Two thousand a year of our router motors need a rotor core. It carries the flux between the bars of a copper cage and passes their torque, 1.79 N m, to the shaft at up to 24,000 rpm.

Sizes are about the shaft axis, lengths from the core's front face:

- Shaft: steel seat of 30.04 mm over the full 100 mm.
- Stator: bore 50 mm, over the same 100 mm. Leave 0.3 mm of air a side.
- Cage: twenty round copper bars, 4 mm across, evenly spaced on a 43.5 mm circle. They run right through and are brazed into a copper ring at each end face. The finished cage is impregnated with resin.
- Balance rings: hubs of 35 mm outside diameter touch both end faces.

The supply is 400 Hz. No cooling air reaches the rotor.

The core has to hold twenty bars against their own weight at 24,000 rpm and still leave little iron between them and the air gap. It is a stack of stamped, interlocked 0.35 mm M270-35A sheets; thin sheets keep eddy currents low, which matters because no air cools the rotor.

- **Outside:** 49.4 mm, for 0.3 mm of air a side. It is ground on the shaft, so that it runs true to the bearings.
- **Bar holes:** closed, 4.1 mm across. The bars slide in with 0.05 mm a side, which resin fills after brazing.
- **Bridge over each bar:** 24.7 - 21.75 - 2.05 = 0.9 mm, or 2.6 sheet thicknesses. One millimetre of bar pulls outward with 0.000112 x 2,513² x 0.02175 = 15 N. Shared by the bridge's two ends, that is 15 / 1.8 = 8.3 MPa in shear.
- **Bore:** ground to 30 mm, 0.04 mm tight on the shaft. Friction carries the torque, so no keyway upsets the balance.

The model, in build123d:

```python
"""Rotor core."""

import math
from build123d import *

STACK_L = 100
STATOR_BORE = 50
AIR_GAP = 0.3
ROTOR_BORE = 30
BARS = 20
BAR_HOLE = 4.1
BAR_CIRCLE = 43.5


def on_circle(d, angles):
    return [(d / 2 * math.cos(math.radians(a)), d / 2 * math.sin(math.radians(a))) for a in angles]


ROTOR_D = STATOR_BORE - 2 * AIR_GAP
BAR_PLACES = on_circle(BAR_CIRCLE, range(0, 360, 360 // BARS))
stock = 0.0

with BuildPart() as core:
    with BuildSketch():
        Circle(ROTOR_D / 2 + stock)
        Circle(ROTOR_BORE / 2 - stock, mode=Mode.SUBTRACT)
        with Locations(*BAR_PLACES):
            Circle(BAR_HOLE / 2, mode=Mode.SUBTRACT)
    extrude(amount=STACK_L)

result = core.part
```
